Two planetary stages of a gearhead run inside one fixed internal gear, which also joins the gearhead's two end flanges. Measure from the front flange's rear face, backward, and count angles anticlockwise as seen from behind.
- Second-stage planets: three, 18 teeth, from 4.1 to 16.1 mm, 12.6 mm off the axis
- First-stage planets: three, 21 teeth, from 22.9 to 30.9 mm, 11.7 mm off the axis
- Teeth: module 0.6, 20°, straight
- Two 34 mm carriers turn inside, one up to 4 mm, the other from 16.8 to 22.8 mm
- Front flange: 39.5 mm recess, 2.2 mm deep
- Rear flange: face at 18 mm, 39.5 mm recess running back to 31.6 mm, with a 0.5 mm washer at its end
- Both flanges: M3 screw positions on a 44.5 mm circle at 45° and every 90° on; a 3.1 mm hole, 5 mm deep, at 67.5°
- Peak torque on the teeth: 14 N m, with 198 N at each second-stage planet
- Outside: 60 mm at most
- Needed: 800 a year, greased for life

Both planet sets reach the same pitch radius: 12.6 + 5.4 = 11.7 + 6.3 = 18 mm. One ring of 60 teeth therefore serves both stages, and one broach can pass straight through.

The steel is 42CrMo4, bought at 30 HRC. It is cut in that state, so no later hardening distorts the teeth. Bore and spigots are turned in one chucking, which keeps the planets true to both flanges, and the ring is then blackened.

The tooth tips lie on 35 mm and leave the carriers 0.5 mm all round. The roots lie on 37.5 mm. Under the 39.47 mm spigots that leaves about 1 mm of wall, which the flange recesses back up under load. The front spigot is 2 mm long. The rear one is 13 mm and holds the first stage.

The middle band is 52 mm across and 18 mm long, with room for the 3.2 mm screw holes outside the teeth. A 2.98 mm hole grips a dowel at each face.

The model, in CadQuery:

```python
"""Ring gear. z runs backward from the front spigot's end, which lies 2 mm ahead of the front flange's rear face."""

import math
import cadquery as cq

SLIP = 0.03  # spigots in the flange recesses, on the diameter
PIN_FIT = 0.02  # bought pins in holes from an undersize reamer
BREAK = 0.3
M3_CLOSE = 3.2
DOWEL_D = 3
GEAR_D = 52
BAND_L = 18
TIE_CIRCLE = 44.5
TIE_ANGLE = 45
RING_DOWEL_ANGLE = 67.5
SPIGOT_D, FRONT_SPIGOT_L, REAR_SPIGOT_L = 39.5, 2, 13
MODULE = 0.6
PRESSURE_ANGLE = 20
BACKLASH = 0.03
RING_TEETH, RING_TIP_D = 60, 35
RING_L = FRONT_SPIGOT_L + BAND_L + REAR_SPIGOT_L


def polar(radius, angle):
    return radius * math.cos(math.radians(angle)), radius * math.sin(math.radians(angle))


def stepped(steps, inward):
    """The line (diameter, z) of turned steps, each (diameter, length, chamfer at its front, chamfer at its rear)."""
    line, z = [], 0
    for d, length, front, rear in steps:
        line += [(d - 2 * inward * front, z), (d, z + front)] if front else [(d, z)]
        z += length
        line += [(d, z - rear), (d - 2 * inward * rear, z)] if rear else [(d, z)]
    return line


def outside(*steps):
    return stepped(steps, 1)


def inside(*steps):
    return stepped(steps, -1)


def tooth_flank(count, module, thinned, low, high):
    """(radius, degrees from the tooth's middle) at the foot, middle and top of an involute flank."""
    pitch_r = module * count / 2
    base_r = pitch_r * math.cos(math.radians(PRESSURE_ANGLE))

    def involute(r):
        roll = math.acos(base_r / r)
        return math.tan(roll) - roll

    half = (math.pi * module / 2 - thinned) / (2 * pitch_r) + involute(pitch_r)
    foot = max(low, base_r)
    return [(r, math.degrees(half - involute(r))) for r in (foot, (foot + high) / 2, high)]


def teeth(count, module, thinned, root_d, tip_d):
    """A toothed outline, one tooth on +x."""
    step = 360 / count
    (foot_r, foot), (mid_r, mid), (tip_r, tip) = tooth_flank(count, module, thinned, root_d / 2, tip_d / 2)
    outline = cq.Workplane("XY").moveTo(*polar(foot_r, -foot))
    for middle in (k * step for k in range(count)):
        outline = (
            outline
            .threePointArc(polar(mid_r, middle - mid), polar(tip_r, middle - tip))
            .threePointArc(polar(tip_r, middle), polar(tip_r, middle + tip))
            .threePointArc(polar(mid_r, middle + mid), polar(foot_r, middle + foot))
            .threePointArc(polar(root_d / 2, middle + step / 2), polar(foot_r, middle + step - foot))
        )
    return outline.close()


TIE_HOLES = [polar(TIE_CIRCLE / 2, TIE_ANGLE + 90 * k) for k in range(4)]
RING_DOWEL = polar(TIE_CIRCLE / 2, RING_DOWEL_ANGLE)
RING_OUT = outside((SPIGOT_D - SLIP, FRONT_SPIGOT_L, BREAK, 0), (GEAR_D, BAND_L, BREAK, BREAK), (SPIGOT_D - SLIP, REAR_SPIGOT_L, 0, BREAK))
RING_IN = inside((RING_TIP_D, RING_L, BREAK, BREAK))
RING_ROOT_D = MODULE * (RING_TEETH + 2.5)

tooth_spaces = teeth(RING_TEETH, MODULE, -BACKLASH, RING_TIP_D - MODULE / 2, RING_ROOT_D).extrude(RING_L)
tie_holes = cq.Workplane("XY").pushPoints(TIE_HOLES).circle(M3_CLOSE / 2).extrude(RING_L)
dowel_hole = cq.Workplane("XY").center(*RING_DOWEL).circle((DOWEL_D - PIN_FIT) / 2).extrude(RING_L)

ring = (
    cq.Workplane("XZ")
    .polyline([(d / 2, z) for d, z in RING_OUT + RING_IN[::-1]])
    .close()
    .revolve(360, (0, 0, 0), (0, 1, 0))
    .cut(tooth_spaces)
    .cut(tie_holes)
    .cut(dowel_hole)
)

result = ring
```
